At each pole of a drone's battery, three lithium cells work in parallel and feed one main lead. This part connects them.

- The three cell axes form a triangle with 19.4 mm sides. The cans are 18.4 mm across and their ends lie in one plane. At the positive pole these ends are buttons, 6.6 mm across, which stand 1.2 mm above the rims of the cans. The rims are negative; a paper ring, 0.4 mm thick, covers each.
- The next cell, at another voltage, completes a second triangle on one side of the first. Keep at least 3 mm from its can.
- The lead, 3 mm over its insulation, arrives at the middle of the triangle.
- The cells must not be heated for more than an instant; a 2 mm pin in the assembly jig can locate the part.
- Peak current is 29 A in all. The joint should add less than 0.5 W of heat.
- Damp air, vibration.
- 300 a year.

Each cell gives 29 / 3 = 9.7 A, and the lead sits close to the middle of all three. A flat triangle therefore shares the current almost evenly.

I use 0.3 mm DC01 steel with nickel plating. It is spot-welded to the cells, for which steel's resistance helps; nickel takes the lead's solder and resists damp. From a cell to the middle is 11.2 mm; through a strip 8 mm wide that is about 0.6 milliohm, or 0.06 W a cell and under 0.2 W in all.

The edge runs 4 mm outside the triangle of axes, which leaves room for the welds. The neighbouring cell's axis is 16.8 mm from the nearest side, so the gap to its can is 16.8 - 4 - 9.2 = 3.6 mm. At the positive pole the terminal also crosses the negative rims of its own cells, and would short them if it touched; all three paper rings must be on before it is welded.

A 2 mm eye in the middle takes the jig's pin. The lead is soldered on before the terminal is welded, so that the iron never heats the cells. It goes about 3 mm beside the middle, to keep the eye clear; that alters a cell's path by under 0.2 milliohm, little against the 20 or more inside the cell. The blank is laser-cut and needs no bend.

The model, in build123d:

```python
"""Cell terminal."""

import math
from build123d import *

def sin(angle):
    return math.sin(math.radians(angle))


WALL = 1.5
PARTING = 171
SEAT_Z = PARTING + WALL
PAD_T = 1
PACK_Z = SEAT_Z + PAD_T
CELL_D = 18.4
CELL_PITCH = 19.4
STRIP_T = 0.3
CELL_Z = PACK_Z + WALL + 0.3 + CELL_D / 2
CELL_RISE = CELL_PITCH * sin(60)
CELLS = [((k - 4) * CELL_PITCH / 2, CELL_Z + k % 2 * CELL_RISE) for k in range(9)]
STRIP_RIM = 4
STRIP_EYE = 2
LINK_EAR_W, LINK_EAR_L, LINK_OUT, LINK_PITCH = 12, 11, 8.5, 5  # for a similar strip with an ear; this part has none
LINK_EAR = Pos(CELL_PITCH / 4, CELL_RISE / 2) * Rot(0, 0, 150)  # from the first cell's axis; x points out along the ear
LINK_EYES = [LINK_EAR * Pos(LINK_OUT, way * LINK_PITCH / 2) for way in (-1, 1)]
CUT = Mode.SUBTRACT


def strip_plan(count, ear=False):
    """Lies over count neighbouring cells, from the first one's axis. A pin of the welding jig locates it by the eye amid the first three."""
    spots = [(x - CELLS[0][0], z - CELL_Z) for x, z in CELLS[:count]]
    with BuildSketch() as plan:
        Polygon(*([spots[0], spots[2], spots[1]] if count == 3 else [spots[0], spots[4], spots[5], spots[1]]), align=None)
        offset(amount=STRIP_RIM)
        with Locations((CELL_PITCH / 2, CELL_RISE / 3)):
            Circle(STRIP_EYE / 2, mode=CUT)
        if ear:
            with Locations(LINK_EAR * Pos(LINK_EAR_L / 2, 0)):
                RectangleRounded(LINK_EAR_L, LINK_EAR_W, 2.5)
            with Locations(*LINK_EYES):
                Circle(STRIP_EYE / 2, mode=CUT)
    return plan.sketch


count = 3
ear = False

with BuildPart() as strip:
    extrude(strip_plan(count, ear), STRIP_T)

result = strip.part
```
